A toothed belt lifts a robot's tool slide. I need the piece that ties the belt to the slide and also meets the end stops.

Measure depth back from the slide's flat rear face, sideways from the belt's back, and height from the belt grip's middle with the slide at zero. The belt is 9 mm wide, its centre 12 mm deep. A separate toothed clamp holds it from the tooth side, and your part must press 0.2 mm into its back. A fixed plate lies 19 mm deep, and a spring runs 9.5 mm to the side.

Stops: a 6 mm upright pin, 1.5 mm deep and 1 mm to the side, ends at height 18 and must be met after 5 mm of rise. A bumper, from 12 to 19 mm deep and centred 6.4 mm to the side, tops out at height −108 and must be met after 95 mm of descent.

The belt pulls up to 126 N. One per machine, 300 a year.

The two stops fix the height: 18 − 5 = 13 mm up and 108 − 95 = 13 mm down, so the block is 26 mm high and its plain end faces do the stopping. It is 18 mm deep, which reaches the lower bumper and leaves 1 mm to the fixed plate. Sideways it is 8.8 mm thick, with 0.2 mm of that pressed into the belt and nearly 1 mm left to the spring.

The belt pulls 12 mm behind the slide's face: 126 N x 12 mm = 1.5 N·m. Two M3 threads 16 mm apart, 9 mm deep in the front face, take that with about 95 N each.

Two more M3 screws pass sideways through the block and draw the toothed clamp against it. They run beside the belt, 4 mm behind the slide's face, and their heads are countersunk to stay clear of the spring. A small block with holes from two sides is quickest milled from 6061.

The part in CadQuery (millimetres):

```python
"""Z lug, in the head's coordinates: x and z are the machine's, y counts from the middle of the head.

The slide's rear face lies at x = 221, with depth toward -x; the belt's back at y = 19.42, with sideways toward +y; the grip's middle at z = 474, with +z up.
"""

import cadquery as cq


def grid(first, second):
    return [(a, b) for a in first for b in second]


def pair(middle, half):
    return (middle - half, middle + half)


PITCH = {3: 0.5, 4: 0.7, 5: 0.8, 6: 1, 8: 1.25}
CLEAR = {3: 3.4, 4: 4.5, 5: 5.5, 6: 6.6, 8: 9}
SUNK_HEAD = 2.24  # ISO 10642, in diameters
BELT_BACK = 10.42
BELT_NIP = 0.2
CLAMP_SHUT = BELT_BACK - BELT_NIP
BACK_FRONT = 202
Z_BELT_Y = 9
SLIDE_X = 221
LUG_X = BACK_FRONT + 1
LUG_Z = 474
LUG_HALF = 13
LUG_OUT = 28
LUG_SCREWS = grid([23.5], pair(LUG_Z, 8))  # y, z
Z_CLAMP_SCREWS = grid(pair(LUG_Z, 3.5), [217])  # z, x


def tapped(body, spots, m, depth):
    """Blind threads; the tap drill goes two pitches deeper."""
    return (
        body.pushPoints(spots)
        .hole(m, depth)
        .pushPoints(spots)
        .hole(m - PITCH[m], depth + 2 * PITCH[m])
    )


def countersunk(body, spots, m):
    return body.pushPoints(spots).cskHole(CLEAR[m], SUNK_HEAD * m, 90)


inner = Z_BELT_Y + CLAMP_SHUT
lug = cq.Workplane("XY", origin=(LUG_X, inner, LUG_Z)).box(
    SLIDE_X - LUG_X, LUG_OUT - inner, 2 * LUG_HALF, centered=(False, False, True)
)
lug = tapped(lug.copyWorkplane(cq.Workplane("YZ", origin=(SLIDE_X, 0, 0))), LUG_SCREWS, 3, 9)
lug = countersunk(lug.copyWorkplane(cq.Workplane("ZX", origin=(0, LUG_OUT, 0))), Z_CLAMP_SCREWS, 3)

result = lug
```
